Dealers fit motors to our gearhead with one hand key. This part does the gripping: it squeezes the slit end of a hub on to the motor's 19 mm shaft.

The hub's end is 22.98 mm across, with a 1.5 mm slit right through it on the X axis. The part covers its last 14 mm. Taking the part's front face as zero, the hub has a 3.3 mm hole in the slit at 7 mm, on the -X side, to stop the part turning while it is slack. Nothing may touch the motor's shaft there.

The key, 4 mm across flats, comes straight down from +Y, 17 mm from the axis on the +X side, also at 7 mm. A housing with a 54 mm bore must pass over the part.

It must hold 3.4 N m with a good margin and run smoothly at 3,000 rpm. 400 a year.

A 4 mm key means an M5 socket screw. At 8 N m it pulls about 8 kN, and as a simple pinch with friction of 0.1 that holds 0.1 × 8,000 × 0.019 = 15 N m, over four times the need. The collar is 42CrMo4, turned, bored and milled, then blackened.

It is 48 mm across and 14 mm wide, and passes the 54 mm bore with 3 mm all round, or 1.8 mm at the screw's head, which stands a little past the rim. A 1.5 mm slit opens it on the +X side. The screw crosses that slit 17 mm out, through a clearance hole above and into a thread below. Its head sits in a 9.5 mm slot that runs out to the rim, between cheeks 2.25 mm thick, so the key has a clear way in.

Opposite, a 2.98 mm hole holds a pressed 3 mm pin, whose tip stays in the hub's slit. The slit and the slot take weight from one side, so two 6.5 mm holes at 18 mm radius, at 153° and 237°, bring the collar back into balance.

The model, in build123d:

```python
"""Clamp collar."""

from build123d import *

PRESS = 0.02
EDGE = 0.4
MOUTH = 0.3  # lead-in of the pin's hole
CLEARANCE = {5: 5.5, 8: 9}
COUNTERBORE_D = 9.5
COLLET_D = 23
SLIT_W = 1.5
COLLAR_D, COLLAR_W = 48, 14
COLLAR_M = 5
COLLAR_OFFSET = 17
COLLAR_SEAT = 9
COLLAR_PIN_D = 3
BALANCE_D, BALANCE_R, BALANCE_ANGLES = 6.5, 18, (153, 237)  # two holes weigh against the slit and the screw's seat
UP = (Align.CENTER, Align.CENTER, Align.MIN)
DOWN = (Align.CENTER, Align.CENTER, Align.MAX)


def half_section(*corners):
    """The section of a turned piece, from corners given as (diameter, z)."""
    with BuildSketch(Plane.XZ) as section:
        Polygon(*[(d / 2, z) for d, z in corners], align=None)
    return section.sketch


def chamfered_hole(d, depth):
    """A hole with a lead-in, down from the current locations."""
    Cylinder(d / 2, depth, align=DOWN, mode=Mode.SUBTRACT)
    Cone(d / 2, d / 2 + MOUTH, MOUTH, align=DOWN, mode=Mode.SUBTRACT)


with BuildPart() as collar:
    revolve(half_section((COLLET_D, 0), (COLLAR_D, 0), (COLLAR_D, COLLAR_W), (COLLET_D, COLLAR_W)))
    chamfer(collar.edges().filter_by(GeomType.CIRCLE), EDGE)
    Box(COLLAR_D, SLIT_W, COLLAR_W, align=(Align.MIN, Align.CENTER, Align.MIN), mode=Mode.SUBTRACT)
    with Locations(Plane((COLLAR_OFFSET, 0, COLLAR_W / 2), z_dir=(0, 1, 0))):
        Hole(COLLAR_M / 2)
        Cylinder(CLEARANCE[COLLAR_M] / 2, COLLAR_D / 2, align=UP, mode=Mode.SUBTRACT)
    # The seat for the screw's head runs out to the rim, between two cheeks that carry the load
    with BuildSketch(Plane.XZ.offset(-COLLAR_SEAT)), Locations((COLLAR_OFFSET + COLLAR_D / 2, COLLAR_W / 2)):
        SlotCenterToCenter(COLLAR_D, COUNTERBORE_D)
    extrude(amount=-COLLAR_D / 2, mode=Mode.SUBTRACT)
    with Locations(Plane((-COLLAR_D / 2, 0, COLLAR_W / 2), z_dir=(-1, 0, 0))):
        chamfered_hole(COLLAR_PIN_D - PRESS, COLLAR_D / 2)
    for angle in BALANCE_ANGLES:
        with PolarLocations(BALANCE_R, 1, angle):
            Hole(BALANCE_D / 2)

result = collar.part
```
